We need the front plate of a plug-in rack card, 2,500 a year. It closes a 6U, 4 HP opening: 261.85 x 20 x 2.5 mm. Measure x from mid-length, positive to the right seen from the front, and z up from the lower long edge.

- **Rack screws:** captive sleeves, 3.4 mm body, flared to 3.9 behind, at x ±127.925, z 12.55.
- **Ejector levers:** pivots at x ±115.6, 3.1 mm behind the plate. A 4 mm web at z 9.65 swings through the plate, from 3.0 inboard to 9.3 outboard of the pivot. The plate stops it at 3.0 inboard.
- **25-way D-sub, fitted from behind:** centre x -17.2, z 10.15; nose 38.4 x 7.9; 4-40 locks 47.04 apart.
- **Brackets behind, M2.5 threads:** x ±107.625, z 9.3, and x 15.725, z 6.95. Screw heads must lie flush.

An opened lever can press the front with 180 N at x ±126.6. The brackets support the rear out to ±121.5. The rear earths to the rack. Dry cabinet air; 40 g at most.

The 40 g limit rules out steel: at 2.5 mm it would weigh about 90 g. Aluminium 5052-H32 comes to about 31 g. The plate is flat and full of openings, so it is laser-cut, then drilled and countersunk. The front is anodised and the rear masked, so that it earths.

Each lever window is 12.6 x 4.7 mm. That leaves 0.35 mm on either side of the web and 0.3 mm beyond its outer reach, while the inner end sits exactly at the stop. The window corners have a 0.6 mm radius. The D-shaped port opening, about 42 x 11.4 mm, clears the nose all round.

The 90° countersinks are 5.6 mm wide and take half the thickness. Small ones on the rear receive the flared sleeves.

An opened lever bends the end by 180 N x 5.1 mm. Across the 15.3 mm left beside the window that gives about 58 MPa. The narrowest land, between window and sleeve hole, is 1.2 mm, and about 1.0 mm at the rear countersink.

CAD program (build123d, mm):

```python
"""Front panel. Lies on its rear face; y runs up from the lower long edge and is the brief's z."""

from math import radians, tan
from build123d import *

BOARD_TOP = 3.9
BASE_X = 111.125
HOLDER_X = 22.225
EAR_H = 6.1
PORT_X = -17.2
PORT_H = 12.5
PORT_Z = BOARD_TOP + PORT_H / 2
D_ANGLE = 10
LOCKS = 47.04
PANEL_L, PANEL_W, PANEL_T = 261.85, 20, 2.5
RACK_SCREWS, RACK_Z = 255.85, 12.55  # the slot's third hole in the rail's strip, which is tapped at every 5.08
CUTOUT_L, CUTOUT_H, CUTOUT_R = 42, 11.4, 3.4  # rear-mounted D-sub
PANEL_HOLE_D, SINK_D = 3.1, 5.6  # for the screw locks and ISO 10642 heads
RETAINER_D = 3.4
FLARE_D = 3.9
PIVOT_X = 115.6
WEB_T = 4
WEB_OUT = 9.3
HUB_R = 3
WAVE_H = 0.7
BASE_H = 10.8
BOSS_X = -3.5
HOLDER_SCREW = (-6.5, EAR_H / 2)  # the middle bracket's panel screw, from HOLDER_X and BOARD_TOP
BASE_Z = BOARD_TOP + BASE_H / 2
WEB_Z = BASE_Z + WAVE_H / 2  # a friction washer under the lever lifts its web this far above the bracket's middle
PANEL_SCREWS = [(side * (BASE_X + BOSS_X), BASE_Z) for side in (-1, 1)]
PANEL_SCREWS += [(HOLDER_X + HOLDER_SCREW[0], BOARD_TOP + HOLDER_SCREW[1])]
WINDOW_L, WINDOW_H, WINDOW_R = HUB_R + WEB_OUT + 0.3, WEB_T + 0.7, 0.6
WINDOW_X = PIVOT_X - HUB_R + WINDOW_L / 2  # its inner end stops the shut lever's heel
RACK_HOLES = [(side * RACK_SCREWS / 2, RACK_Z) for side in (-1, 1)]
LOCK_HOLES = [(PORT_X + side * LOCKS / 2, PORT_Z) for side in (-1, 1)]
REARWARD = (Align.CENTER, Align.MIN, Align.MIN)


def d_shape(length, height, radius):
    """A D-sub outline, wide side up."""
    with BuildSketch() as outline:
        Trapezoid(length + 2 * radius * tan(radians(D_ANGLE)), height, 90 - D_ANGLE, rotation=180)
        fillet(outline.vertices(), radius)
    return outline.sketch


with BuildPart() as panel:
    Box(PANEL_L, PANEL_W, PANEL_T, align=REARWARD)
    with BuildSketch():
        with Locations((-WINDOW_X, WEB_Z), (WINDOW_X, WEB_Z)):
            RectangleRounded(WINDOW_L, WINDOW_H, WINDOW_R)
        with Locations((PORT_X, PORT_Z)):
            add(d_shape(CUTOUT_L, CUTOUT_H, CUTOUT_R))
        with Locations(*LOCK_HOLES):
            Circle(PANEL_HOLE_D / 2)
    extrude(amount=PANEL_T, mode=Mode.SUBTRACT)
    with Locations(*[(x, y, PANEL_T) for x, y in PANEL_SCREWS]):
        CounterSinkHole(PANEL_HOLE_D / 2, SINK_D / 2, counter_sink_angle=90)
    with Locations(*[Location((x, y, 0), (180, 0, 0)) for x, y in RACK_HOLES]):
        CounterSinkHole(RETAINER_D / 2, FLARE_D / 2, counter_sink_angle=90)

result = panel.part
```
